Children hold this cover in both hands while their thumbs work the toy's controls. It also guides those controls. Millimetres from the twist axis, front negative; heights above the table.
- Stands on a floor plate at 1.5. Five 2.6 mm tapping screws come up at (±36, −32), (±60, 43.5), (0, −43) through towers ending at 4.3.
- Button posts, 11.2 diameter, at (±56, 56). Their 13 mm feet must stop with the top face at 14.
- Rotor: journal 20.4 diameter from 9.8 to 15.4, above a 30 mm disc.
- Joystick arm, 10 wide, from 5.8 to 9.8 high, leaves at the rear and must stop at 34° each way, with 30 N at radius 61.
- Sliders, 7.4 wide (top at 7.3), run from the button axes toward (±5.9, −4.9). In each lies a 4.5 mm spring (top at 6), 13 to 35 from the button axis. Crank trunnions (top at 12.7) lie 9.4 from that axis, 4.75 to each side of the slider's centre line. None of these may lift.
- A holder turns above: 45 diameter from height 16, flange 53 from 23.8.
- Falls from tables; 200,000 yearly.

The cover is a grip, a bearing and a lid, and it has to survive falls. ABS does all three at a 1.5 mm wall, and injection moulding forms the bearings and bosses in the same shot.

The rotor's journal runs in a 20.7 mm bore, 5.4 mm long. The lower end of that sleeve stops 0.2 mm above the disc and keeps the rotor down. A 46 mm well gives the holder room to turn. Each button slides in a raised collar, which doubles the 1.5 mm deck to a 3 mm guide, and its foot stops against the deck's underside.

The rear slot is cut so that its ends lie flat against the joystick arm at 34°. Ribs hang from the roof to just above the sliders, springs and trunnions, so no separate keepers are needed. The screw bosses are 5.2 mm across, and their 2.05 mm pilots run right up to the roof, so no solid lump forms there.

The model, in CadQuery:

```python
"""Top shell."""

from math import asin, atan2, cos, degrees, hypot, radians, sin, tan
import cadquery as cq

WALL, RIB, PLAY, FIT = 1.5, 1.1, 0.15, 0.2  # PLAY on each side of a guide, FIT between a rib and the slider or trunnion under it
LEAD_IN = 0.3
DRAFT, FINE_DRAFT, SIDE_DRAFT = 1, 0.6, 1.5
RELIEF = 0.5  # depth of the grooves and dashes in the top; the rings stand 0.75 high
PLATE_T, DECK_Z, BLOCK_Z, BLOCK_SLOPE, EDGE_R = 1.5, 15.5, 17.7, 3.5, 1.4
CEILING_Z = DECK_Z - WALL
NOSE_Y, CORNER, WAIST = -57.5, (48, -41.5), (32.5, 12.5)
WING_X, WING_Y, REAR_Y = 66.5, 68.5, 45
BLOCK_END_Y, BLOCK_ROOM_Y, DECK_START_Y = 42, 26, -10
WING_GROOVES_Y, WING_GROOVE_X, WING_GROOVE_Z = (27, 37, 47), 48, 5.3
FACET_GROOVE_X, NOSE_DASHES = 18.5, [(-42.5, 20), (-46.5, 10), (-50.5, 6)]  # (y, length)
BOSS_RING = (36, -32)
WELL_R, WELL_Z = 23, 15.4
SCREWS = [BOSS_RING, (-BOSS_RING[0], BOSS_RING[1]), (60, 43.5), (-60, 43.5), (0, -43)]
SCREW_Z = 2.8
BOSS_D = 5.2
PILOT_D = 2.05
TOWER_Z = SCREW_Z + WALL
BUTTON_AT = (56, 56)
BUTTON_D = 11.2
COLLAR_D = 14.2
COLLAR_H = 1.5
STROKE = 10
PIVOT_U = 9.4
PIVOT_Z = 11.4
TRUNNION_D = 2.6
CRANK_IN = 10
CRANK_OUT = 8.4
CRANK_PIN_Z = 15.5
SLIDER_W = 7.4
SLIDER_H = 5.8
SLIDER_OFFSET = 7.7
SLIDER_KEEPERS_U = (22, 50)
COIL_D = 4.5
COIL_FITTED = 22
COIL_U = 13
ABUTMENT_U = COIL_U + COIL_FITTED
CRADLE_V = SLIDER_W / 2 + 0.3 + WALL / 2
CRANK_RISE = asin((CRANK_PIN_Z - PIVOT_Z) / CRANK_IN)
CRANK_SWING = CRANK_RISE + asin((PIVOT_Z - CRANK_PIN_Z + STROKE) / CRANK_IN)
CRANK_TIP = (-CRANK_OUT * sin(CRANK_SWING / 2), -CRANK_OUT * cos(CRANK_SWING / 2))
SLIDER_TRAVEL = -2 * CRANK_TIP[0]
PUSH_ANGLE = degrees(atan2(*BUTTON_AT) - asin(SLIDER_OFFSET / hypot(*BUTTON_AT)))
SIDES = {"left": 1, "right": -1}
DRIVES = {s: cq.Location((s * BUTTON_AT[0], BUTTON_AT[1], 0), (0, 0, 1), -90 - s * PUSH_ANGLE) for s in SIDES.values()}
TWIST = 34  # each way
DISC_Z = 7.6
DISC_TOP_Z = 9.8
JOURNAL_D = 20.4
END_FLOAT = 0.2
TILLER_W = 10


def slope(angle):
    return tan(radians(angle))


def level(z):
    return cq.Workplane("XY", origin=(0, 0, z))


def mirrored(half):
    """A whole outline from its +x half."""
    return half + [(-x, y, r) for x, y, r in reversed(half) if x]


def outline(corners, inset=0):
    """A polygon with rounded corners, drawn in by inset."""
    face = cq.Face.makeFromWires(cq.Wire.makePolygon([cq.Vector(x, y, 0) for x, y, _ in corners], close=True))
    for x, y, radius in corners:
        if radius:
            corner = min(face.Vertices(), key=lambda v: hypot(v.X - x, v.Y - y))
            face = face.fillet2D(radius, [corner])
    wire = face.outerWire()
    if inset:
        wire = wire.offset2D(-inset, "intersection")[0]
    return cq.Sketch().face(wire)


def lead_in(radius, up=True):
    """The chamfer at the mouth of a bore that runs up (or down) from z = 0."""
    way = 1 if up else -1
    return (
        cq.Workplane("XZ")
        .polyline([(0, 0), (radius + LEAD_IN, 0), (radius - LEAD_IN, 2 * way * LEAD_IN), (0, 2 * way * LEAD_IN)])
        .close()
        .revolve(360, (0, 0, 0), (0, 1, 0))
    )


def flared_bar(place, z, size, height, draft):
    """A rectangular bar that widens upward and keeps its corners sharp."""
    growth = 2 * height * slope(draft)
    return (
        cq.Workplane(cq.Plane(place * cq.Location((0, 0, z))))
        .rect(*size)
        .workplane(offset=height)
        .rect(size[0] + growth, size[1] + growth)
        .loft(ruled=True)
    )


def flank_x(y):
    return CORNER[0] + (WAIST[0] - CORNER[0]) * (y - CORNER[1]) / (WAIST[1] - CORNER[1])


def block_outline(end_y, inset=0):
    return outline(mirrored([(0, NOSE_Y, 12), (*CORNER, 6), (flank_x(end_y), end_y, 4)]), inset)


def deck_outline(inset=0):
    return outline(mirrored([(flank_x(DECK_START_Y) - 0.3, DECK_START_Y, 4), (WAIST[0] - 0.3, WAIST[1], 7), (WING_X, WAIST[1], 7),
                             (WING_X, WING_Y, 9), (41.5, WING_Y, 7), (39, REAR_Y, 5)]), inset)


def block_top(depth=0):
    """The front block's top, which falls toward the wings."""
    return cq.Plane(origin=(0, 0, BLOCK_Z - depth), xDir=(1, 0, 0), normal=(0, slope(BLOCK_SLOPE), 1))


def above_block(depth=0):
    """All the room above the front block's top."""
    return cq.Workplane(block_top(depth)).rect(200, 200).extrude(50)


def roof_z(y):
    return max(DECK_Z, BLOCK_Z - y * slope(BLOCK_SLOPE)) - WALL


def front_block(end_y, inset=0):
    return (
        level(PLATE_T)
        .placeSketch(block_outline(end_y, inset))
        .extrude(2 * BLOCK_Z, taper=SIDE_DRAFT)
        .cut(above_block(inset))
        .faces(">Z")
        .edges()
        .fillet(EDGE_R / 2 if inset else EDGE_R)
    )


def wing_deck(inset=0):
    return (
        level(PLATE_T)
        .placeSketch(deck_outline(inset))
        .extrude(DECK_Z - inset - PLATE_T, taper=SIDE_DRAFT)
        .faces(">Z")
        .edges()
        .fillet(EDGE_R / 2 if inset else EDGE_R)
    )


def tiller_x(y):
    """Where the tiller's outer side lies at the end of the twist."""
    return y * slope(TWIST) + TILLER_W / 2 / cos(radians(TWIST))


def tiller_fan(start, end, extra):
    return outline(mirrored([(tiller_x(y) + extra, y, 0) for y in (start, end)]))


def along_drives(*spots):
    """The places (u, v) at both sliders: u runs from the button's axis along the slider, v across it."""
    return [drive * cq.Location((u, v, 0)) for drive in DRIVES.values() for u, v in spots]


facet_y = NOSE_Y + (CORNER[1] - NOSE_Y) * FACET_GROOVE_X / CORNER[0]
shell = front_block(BLOCK_END_Y).union(wing_deck())
shell = shell.cut(front_block(BLOCK_ROOM_Y, WALL)).cut(wing_deck(WALL))

# Well for the holder, with the rotor's upper bearing
well = level(WELL_Z - WALL).circle(WELL_R + WALL).extrude(BLOCK_Z - WELL_Z + 2 * WALL, taper=-DRAFT)
shell = shell.union(well.cut(above_block(WALL / 2)))
shell = shell.cut(level(WELL_Z).circle(WELL_R).extrude(BLOCK_Z, taper=-DRAFT))
shell = shell.union(
    level(DISC_TOP_Z + END_FLOAT)
    .circle(JOURNAL_D / 2 + PLAY + WALL)
    .extrude(WELL_Z - WALL / 2 - DISC_TOP_Z, taper=-DRAFT)
)
shell = shell.cut(level(DISC_TOP_Z).circle(JOURNAL_D / 2 + PLAY).extrude(BLOCK_Z, taper=FINE_DRAFT))

# Button collars
buttons = [(s * BUTTON_AT[0], BUTTON_AT[1]) for s in SIDES.values()]
for x, y in buttons:
    shell = shell.union(level(DECK_Z).moveTo(x, y).circle(COLLAR_D / 2).extrude(COLLAR_H, taper=8))
    shell = shell.cut(level(CEILING_Z).moveTo(x, y).circle(BUTTON_D / 2 + PLAY).extrude(WALL + COLLAR_H, taper=FINE_DRAFT))
    shell = shell.cut(lead_in(BUTTON_D / 2 + PLAY).translate((x, y, CEILING_Z)))

# Screw bosses, and the ribs that keep sliders, springs and cranks down
for x, y in SCREWS:
    roof = roof_z(y)
    tower = level(TOWER_Z).moveTo(x, y)
    shell = shell.union(tower.circle(BOSS_D / 2).extrude(roof + WALL / 4 - TOWER_Z, taper=-FINE_DRAFT))
    pilot = level(TOWER_Z).moveTo(x, y)
    shell = shell.cut(pilot.circle(PILOT_D / 2).extrude(roof - TOWER_Z, taper=FINE_DRAFT))
keepers = [(u, PLATE_T + SLIDER_H + FIT, (1, SLIDER_W - 0.8)) for u in SLIDER_KEEPERS_U]
keepers.append(((COIL_U + SLIDER_TRAVEL + ABUTMENT_U) / 2 + 0.5, PLATE_T + COIL_D + 2 * FIT, (COIL_FITTED - SLIDER_TRAVEL - 4, 1)))
for u, z, size in keepers:
    for place in along_drives((u, 0)):
        y = place.toTuple()[0][1]
        shell = shell.union(flared_bar(place, z, size, roof_z(y) + WALL / 4 - z, FINE_DRAFT))
for place in along_drives((PIVOT_U, CRADLE_V), (PIVOT_U, -CRADLE_V)):
    plane = cq.Plane(place * cq.Location((0, 0, PIVOT_Z + TRUNNION_D / 2 + FIT)))
    shell = shell.union(cq.Workplane(plane).rect(4, RIB).extrude(WALL))

# Slot for the joystick, whose ends stop the twist
shell = shell.cut(
    level(PLATE_T)
    .placeSketch(tiller_fan(REAR_Y - 2 * WALL, REAR_Y + WALL, (DISC_Z - PLATE_T) * slope(DRAFT) / cos(radians(TWIST))))
    .extrude(DISC_TOP_Z + 0.4 - PLATE_T, taper=DRAFT)
)

# Grip grooves on the wings
for s in SIDES.values():
    for y in WING_GROOVES_Y:
        shell = shell.cut(
            level(DECK_Z - RELIEF)
            .moveTo(s * (WING_GROOVE_X + 10), y - 0.8)
            .slot2D(2 * hypot(10, 0.8) + 1.7, 1.7, s * degrees(atan2(0.8, 10)))
            .extrude(1)
        )
        shell = shell.cut(level(DECK_Z - RELIEF).moveTo(s * WING_GROOVE_X, y - 1.6).circle(1.4).extrude(1))
        shell = shell.cut(flared_bar(cq.Location((s * (WING_X + 0.6), y, 0)), WING_GROOVE_Z, (2, 3.4), DECK_Z, SIDE_DRAFT))

# Panel lines, rings and dashes on the block
for s in SIDES.values():
    shell = shell.cut(
        level(PLATE_T).moveTo(s * FACET_GROOVE_X, facet_y).circle(RELIEF * 0.9).extrude(2 * BLOCK_Z, taper=-SIDE_DRAFT)
    )
bar_y, bar_l = NOSE_DASHES[0]
line_x, line_y = FACET_GROOVE_X - (bar_l / 2 - 1), facet_y - bar_y
slots = []  # (x, y, length, width, angle)
for s in SIDES.values():
    slots.append((s * (FACET_GROOVE_X + bar_l / 2 - 1) / 2, (facet_y + bar_y) / 2,
                  hypot(line_x, line_y) + 1.1, 1.1, s * degrees(atan2(line_y, line_x))))
    slots += [(s * (21 + 3.2 * k), -37.5 + k, 6, 1.2, s * 70) for k in range(3)]
slots += [(0, y, length, 1.3, 0) for y, length in NOSE_DASHES]
for x, y, length, width, angle in slots:
    wire = cq.Workplane(block_top(RELIEF)).moveTo(x, y).slot2D(length, width, angle).val()
    shell = shell.cut(cq.Workplane(obj=cq.Solid.extrudeLinear(wire, [], cq.Vector(0, 0, 1))))
for x, y in SCREWS[:2]:
    outer = cq.Workplane(block_top(RELIEF / 2)).moveTo(x, y).circle(6).val()
    inner = cq.Workplane(block_top(RELIEF / 2)).moveTo(x, y).circle(4.7).val()
    shell = shell.union(cq.Workplane(obj=cq.Solid.extrudeLinear(outer, [inner], cq.Vector(0, 0, 2 * RELIEF))))

result = shell
```
